This piece carries the turntable of a robot's arm on a welded tube frame. Distances count from the turntable's axis, heights from the top of the front cross beam.

- The beam's top lies from 11 to 71 mm ahead of the axis, its edges rounded by 3 mm.
- A rear cross tube has its front face 134 mm behind the axis, from 72 to 97 mm up.
- The bearing housing stands on top: a flange 108 mm across, with four M6 threads on a 92 mm circle at 45°, for screws from below. The two front screws also pass through the beam's top wall, with their heads inside the beam.
- Six leads rise near the axis through a grommet for a 28 mm hole. They must miss the beam.
- The outstretched arm tilts the housing with 100 N m.
- Outdoor use; five a year.

Two supports at different heights call for a plate that lies on the beam and turns up to the rear tube. One laser-cut strip of S235 with one bend does that, and welds to both.

It is 110 mm wide, to carry the whole 108 mm flange. If the rear tube takes the full tilting load, it holds 100 / 0.145 = 690 N. At the flange's edge, 80 mm from the tube, that bends the plate with 55 N m: 190 MPa in 4 mm. At 3 mm it would be 335 MPa, above the steel's 235.

The plate starts 66 mm ahead of the axis, which leaves 5 mm of the beam's top for a weld, 2 of them flat and 3 on the rounded edge. The upright is 90 mm high and overlaps the tube by 18. The lead hole is centred 5 mm behind the axis; on the axis it would lie 3 mm over the beam.

The part in CadQuery (millimetres):

```python
"""Turntable deck. x runs rearward from the cross beam's middle, so the turntable's axis is at x = 41; z = 0 is the beam's top. The constants in _Z count from the floor."""

import cadquery as cq

CLEAR = {3: 3.4, 4: 4.5, 5: 5.5, 6: 6.6, 8: 9, 10: 11, 20: 20.5}  # clearance holes, ISO 273 medium except for M20
BACK_X = 200
TOP_Z = 302
TUBE = 25
POST_WIDTH = 60
CROSS_BEAM_Z, CROSS_BEAM_HIGH = 165, 40
DECK_T, DECK_HALF, DECK_R = 4, 55, 5
DECK_Z = CROSS_BEAM_Z + CROSS_BEAM_HIGH + DECK_T
HARNESS_HOLE = 28
SLEW_X = 41
HOUSING_PCD = 92
HARNESS_X = SLEW_X + 5

front = -POST_WIDTH / 2 + 5
back = BACK_X - TUBE
high = TOP_Z - DECK_Z - 3
outer_r = DECK_R + DECK_T

result = (
    cq.Workplane("XZ")
    .moveTo(front, 0)
    .lineTo(back - outer_r, 0)
    .tangentArcPoint((back, outer_r), relative=False)
    .lineTo(back, high)
    .lineTo(back - DECK_T, high)
    .lineTo(back - DECK_T, outer_r)
    .tangentArcPoint((back - outer_r, DECK_T), relative=False)
    .lineTo(front, DECK_T)
    .close()
    .extrude(DECK_HALF, both=True)
    .copyWorkplane(cq.Workplane("XY", origin=(SLEW_X, 0, DECK_T)))
    .polarArray(HOUSING_PCD / 2, 45, 360, 4)
    .hole(CLEAR[6])
    .copyWorkplane(cq.Workplane("XY", origin=(HARNESS_X, 0, DECK_T)))
    .pushPoints([(0, 0)])
    .hole(HARNESS_HOLE)
)
```
